A bought indexing unit turns a dial of workpieces and stands too low on its cell plate. This part raises it.
- The unit is 61 mm high and 68 mm square, with four M5 threads, 10 mm deep, on a 46 mm square in its underside. Its top 2 mm sit in a recess of the dial, so it holds the dial's underside 59 mm above its own.
- The underside of the dial on top of it must run 92 mm above the plate.
- M5 screws come up through the plate on the same 46 mm square. Their heads bear 9 mm below its top.
- The unit's cable comes through a 20 mm hole in the plate, on the dial's axis, and plugs in under the unit. The fitter needs room there for plug and bend.
- Peak torque about the axis is 16 N m; dial, unit and load weigh about 6 kg.
- Dry indoor use. One per cell, 60 cells a year.

The height follows from the neighbours: 92 - 59 = 33 mm. What remains is a stiff spacer with flat, parallel ends and a way for the cable. I mill it from 6061 plate in two set-ups. Four separate standoffs would be cheaper, but they would each have to match in height, and they would leave plug and cable open to dirt.

It is 62 mm square, 3 mm inside the unit's body on each side, so it makes no ledge. A 30 mm bore gives the plug 10 mm more than the plate's hole. Four 5.5 mm holes go right through, and M5 x 50 screws clamp plate, foot and unit in one stack: 9 + 33 mm of grip leaves 8 mm in the thread.

The torque is carried by friction. At 32.5 mm from the axis, 16 N m asks 123 N of each screw joint, which is little for an M5.

The part in build123d (millimetres):

```python
"""Indexer foot."""

from collections import namedtuple
from build123d import *

UP = (Align.CENTER, Align.CENTER, Align.MIN)
CUT = Mode.SUBTRACT
HERE, CENTRE = Location(), ((0, 0),)
Thread = namedtuple("Thread", "pitch clearance head counterbore key")
METRIC = {  # ISO 261, ISO 273, ISO 4762
    2.5: Thread(0.45, 2.9, 4.5, 5, 2), 3: Thread(0.5, 3.4, 5.5, 6, 2.5), 4: Thread(0.7, 4.5, 7, 8, 3), 5: Thread(0.8, 5.5, 8.5, 9.5, 4),
    6: Thread(1, 6.6, 10, 11, 5), 8: Thread(1.25, 9, 13, 15, 6), 10: Thread(1.5, 12, 16, 18, 8)}
INDEXER_FOOT = 62
INDEXER_FOOT_H = 33
INDEXER_SCREWS = 46
CABLE_HOLE = 20


def grid(dx, dy, x=0, y=0):
    """The corners of a rectangle; two points if a side is 0."""
    return sorted({(x + i * dx / 2, y + j * dy / 2) for i in (-1, 1) for j in (-1, 1)})


def boss(d, z0, z1, at=HERE, points=CENTRE, mode=Mode.ADD):
    """Cylinders from z0 to z1 along the Z of a place."""
    with Locations(*[at * Pos(x, y, min(z0, z1)) for x, y in points]):
        Cylinder(d / 2, abs(z1 - z0), align=UP, mode=mode)


def bore(d, z0, z1, at=HERE, points=CENTRE):
    boss(d, z0, z1, at, points, CUT)


def clearance(size, z0, z1, at=HERE, points=CENTRE):
    bore(METRIC[size].clearance, z0, z1, at, points)


def block(x0, x1, y0, y1, z0, z1, r=0, at=HERE, mode=Mode.ADD):
    """A box between those faces; r rounds its edges along Z."""
    with BuildSketch(Plane(at * Pos((x0 + x1) / 2, (y0 + y1) / 2, min(z0, z1)))) as outline:
        if r:
            RectangleRounded(abs(x1 - x0), abs(y1 - y0), r)
        else:
            Rectangle(abs(x1 - x0), abs(y1 - y0))
    extrude(outline.sketch, abs(z1 - z0), mode=mode)


half = INDEXER_FOOT / 2
with BuildPart() as foot:
    block(-half, half, -half, half, 0, INDEXER_FOOT_H, 3)
    bore(CABLE_HOLE + 10, 0, INDEXER_FOOT_H)
    clearance(5, 0, INDEXER_FOOT_H, points=grid(INDEXER_SCREWS, INDEXER_SCREWS))

result = foot.part
```
